Air must pass from one actuator to the next along a glove's finger, through a rigid fitting held between two steel rings.

Datum: the middle plane of the rear ring, on the axis.

- The rings are 1 mm thick, with holes of 10.4 mm and outsides of 13.4 mm. Their middle planes are at 0 and 16 mm. They can be sprung apart a little to let the fitting in sideways.
- The fitting must centre itself in both holes and stay there.
- A soft PVC actuator neck, 8.5 mm outside and 7.6 mm inside, enters through each ring and ends 4.8 mm past the ring's middle. It must not rub on the steel.
- The neck joint must be airtight from −80 to +130 kPa and hold a 24 N pull.
- An airway of at least 3.5 mm must remain.
- The cloth lies 13 mm below the axis, with a 2.6 mm pad on it.
- 60,000 a year, three per product.

The necks are too thin to hold by friction, so the fitting gets sockets for cement. ABS takes a solvent cement that also bonds soft PVC, and it moulds well over two side cores, one from each end.

Each socket is 8.6 mm wide, which leaves 0.1 mm for cement, with a small lead-in. About 4.4 mm of neck is bonded: π × 8.5 × 4.4 = 117 mm², so 24 N gives 0.2 MPa. Behind the sockets, 6 mm throats core out the thick beads, and the airway narrows to 4 mm in the middle.

The body is 14.96 mm long between its shoulders, 0.02 mm short of each ring. A lip of 10.3 mm stands 0.4 mm out at each end. It snaps into the ring's hole and centres the fitting, which keeps the neck clear of the steel. Outside, a 2 mm collar, a groove and a 13.4 mm bead follow from each end. The groove leaves 1.2 mm of wall round the socket.

CAD program (build123d, mm):

```python
"""Short coupler."""

from build123d import *

RING_HOLE_D = 10.4
NECK_D = 8.5
STRIP = 1  # thickness of the two steel rings, which stand at the ends of one bracket
SHORT_LENGTH = 16
COLLAR_D, COLLAR_LENGTH, SHORT_COLLAR = 12.8, 3, 2  # each end of a coupler is a round collar, a groove and a bead
BEAD_D, BEAD_LENGTH, GROOVE_D, SHOULDER_D = 13.4, 4.6, 11, 11.6
WAIST_D, AIRWAY_D = 7, 4
SOCKET_DEPTH, TUBE_SOCKET = 4.6, 6  # for a neck and for a branch tube, which are cemented in
THROAT_D, THROAT_LENGTH = 6, 2  # behind a neck's socket; it cores out the bead
CEMENT, LEAD_IN = 0.1, 0.3  # play of a cemented socket on the diameter, and its chamfer
END_PLAY = 0.02  # of each end of a coupler to its ring
PIP, ROOT_PIP, PIP_PLAY, PIP_LEAD = 0.4, 0.5, 0.1, 0.2  # a lip on each end of a coupler snaps into its ring, and keeps the neck off the steel
TUBE_D = 6


def turned(profile, axis=Axis.Z):
    """A solid of revolution from (radius, height) corners."""
    with BuildPart() as part:
        with BuildSketch(Plane.XZ):
            Polygon(*[p if axis == Axis.Z else p[::-1] for p in profile], align=None)
        revolve(axis=axis)
    return part.part


NECK_SOCKET_D = NECK_D + CEMENT


def socket(diameter, depth, extra=0.0):
    """Corners of a socket as (radius, depth), from a core that stands out of its mouth by extra."""
    r = diameter / 2
    return [(0, -extra), (r + PIP_LEAD, -extra), (r + PIP_LEAD, 0), (r, LEAD_IN), (r, depth)]


def pip(length):
    """Corners of the lip that enters a ring, as (radius, height over the face that bears on the ring)."""
    r = (RING_HOLE_D - PIP_PLAY) / 2
    return [(r, 0), (r, length - PIP_LEAD), (r - PIP_LEAD, length), (0, length)]


def coupler_ends(length):
    """Both faces of a coupler that bear on its rings, along its bracket."""
    return STRIP / 2 + END_PLAY, length - STRIP / 2 - END_PLAY


def coupler_bore(length, root, extra):
    """The rear and the front half of the airway, each with its socket for a neck or for a branch tube."""
    rear, front = coupler_ends(length)
    for_neck, for_tube = (PIP, NECK_SOCKET_D, PIP + SOCKET_DEPTH, THROAT_LENGTH), (ROOT_PIP, TUBE_D + CEMENT, TUBE_SOCKET + ROOT_PIP - STRIP / 2, 0)
    halves = []
    for face, inward, (lip, diameter, depth, throat) in ((rear, 1, for_tube if root else for_neck), (front, -1, for_neck)):
        end = face - inward * lip
        waist = abs(length / 2 - end)
        hollow = [(r, depth + s) for r, s in socket(THROAT_D, throat)[2:]] if throat else []
        steps = [*socket(diameter, depth, extra), *hollow, (AIRWAY_D / 2 + 0.15, depth + throat + 0.5), (AIRWAY_D / 2, waist), (0, waist)]
        halves.append(turned([(radius, end + inward * s) for radius, s in steps], Axis.X))
    return halves


def collars(length, root):
    front = SHORT_COLLAR if length == SHORT_LENGTH else COLLAR_LENGTH
    return SHORT_COLLAR if root else front, front


length = SHORT_LENGTH
root = False

rear, front = coupler_ends(length)
with BuildPart() as part:
    with BuildSketch():
        with Locations((rear, 0)):
            Rectangle(front - rear, WAIST_D / 2, align=Align.MIN)
        for end, inward, collar, lip in zip((rear, front), (1, -1), collars(length, root), (ROOT_PIP if root else PIP, PIP)):
            a, b = end + inward * collar, end + inward * (collar + BEAD_LENGTH)
            groove, foot = (a, GROOVE_D / 2), (b, GROOVE_D / 2 - 1)
            with BuildLine():
                Polyline(foot, (b + inward * 0.5, WAIST_D / 2), (b + inward * 0.5, 0), *[(end - inward * s, r) for r, s in pip(lip)[::-1]], (end, SHOULDER_D / 2))
                ThreePointArc((end, SHOULDER_D / 2), (end + inward * collar * 0.45, COLLAR_D / 2), groove)
                ThreePointArc(groove, (a + inward * BEAD_LENGTH * 0.4, BEAD_D / 2), foot)
            make_face()
    revolve(axis=Axis.X)
    add(coupler_bore(length, root, 1), mode=Mode.SUBTRACT)

result = part.part
```
